Background: in a lever-worked rope puller, a driving pawl on the lever pushes two 6 mm toothed wheels round. Each wheel is met by three plates side by side. Five of the six are this part, 300,000 a year.

Datum is the pawl's pivot: "along" points to the tip, "in" points to the drum.
- Pivot tube 10 mm in diameter, 56 mm from the drum's axis.
- The wheels have 16 teeth, crests at 39.2 mm and roots at 32.7 mm radius, with radial faces. The tip works 40 mm from the pivot.
- A cross bar with a 5 mm shank ties the plates together, 21 mm along and 9 mm out.
- Switched off, the pawl must come to rest on a fixed lug that touches it 5 mm along and 8.5 mm in.
- A sprung wire toe presses on the pawl's outer side when a load is let out.
- Each plate pushes with about 0.7 kN and clicks over the teeth on every return stroke, often dirty and barely oiled.

The tip takes both thrust and constant clicking, so it must be hard. Plates of 2 mm C45 are blanked and pierced in one stroke, hardened to 42 HRC and yellow zinc plated. Three of them match the 6 mm wheel.

The plate is a hook. Its tip is rounded by 1 mm and reaches 40 mm along. Behind it the underside arches up by about 3 mm, since a straight edge would strike the next tooth's crest before the tip was home. The outer side is a run of 8 to 12 mm rounds, over which the wire toe can slide.

Below the pivot a small heel points toward the drum and meets the lug, so the off position needs no extra stop piece. The pivot hole is 10.4 mm for free turning. The narrowest metal round it is about 3.5 mm, well over the plate's thickness, so the web stays sound through piercing and hardening. The bar's hole is 5.2 mm.

The part in FreeCAD (millimetres):

```python
"""Claw plate. The pivot is at the origin, the tip toward -X and the drum toward -Y."""

import math

import FreeCAD as App
import Part
from FreeCAD import Vector

RIVET_PLAY = 0.2
PIVOT_PLAY = 0.4
PAWL_TUBE = 10
PLATE_T = 2
CLAW_FRONT = [(-9, 11, 10), (-22, 17, 12), (-34, 12, 12), (-38.5, 5, 8), (-41, -1, 1), (-27, 3, 20), (-12.5, 0, 10)]
HEEL = [(-4.5, -7.7, 1), (-8.3, -13.8, 1.5), (-1.5, -14, 3)]  # meets the lever's lug
CLAW = CLAW_FRONT + HEEL + [(11, -8, 10), (11, 6, 6), (3, 16, 2)]
BAR_AT = (-21, 9)
BAR_SHANK = 5


def rounded(corners):
    """A face from corners (x, y, rounding)."""
    points = [Vector(x, y, 0) for x, y, radius in corners]
    arcs = []
    for i, (x, y, radius) in enumerate(corners):
        corner = points[i]
        back = (points[i - 1] - corner).normalize()
        ahead = (points[(i + 1) % len(points)] - corner).normalize()
        inward = (back + ahead).normalize()
        half = back.getAngle(ahead) / 2
        setback = radius / math.tan(half)
        middle = corner + inward * (radius / math.sin(half) - radius)
        arcs.append((corner + back * setback, middle, corner + ahead * setback))

    edges = []
    for i, (start, middle, end) in enumerate(arcs):
        edges.append(Part.LineSegment(arcs[i - 1][2], start).toShape())
        edges.append(Part.Arc(start, middle, end).toShape())
    return Part.Face(Part.Wire(edges))


plate = rounded(CLAW).extrude(Vector(0, 0, PLATE_T))
plate = plate.cut(Part.makeCylinder((PAWL_TUBE + PIVOT_PLAY) / 2, PLATE_T + 2, Vector(0, 0, -1)))
plate = plate.cut(Part.makeCylinder((BAR_SHANK + RIVET_PLAY) / 2, PLATE_T + 2, Vector(*BAR_AT, -1)))

result = plate
Part.show(result)
```
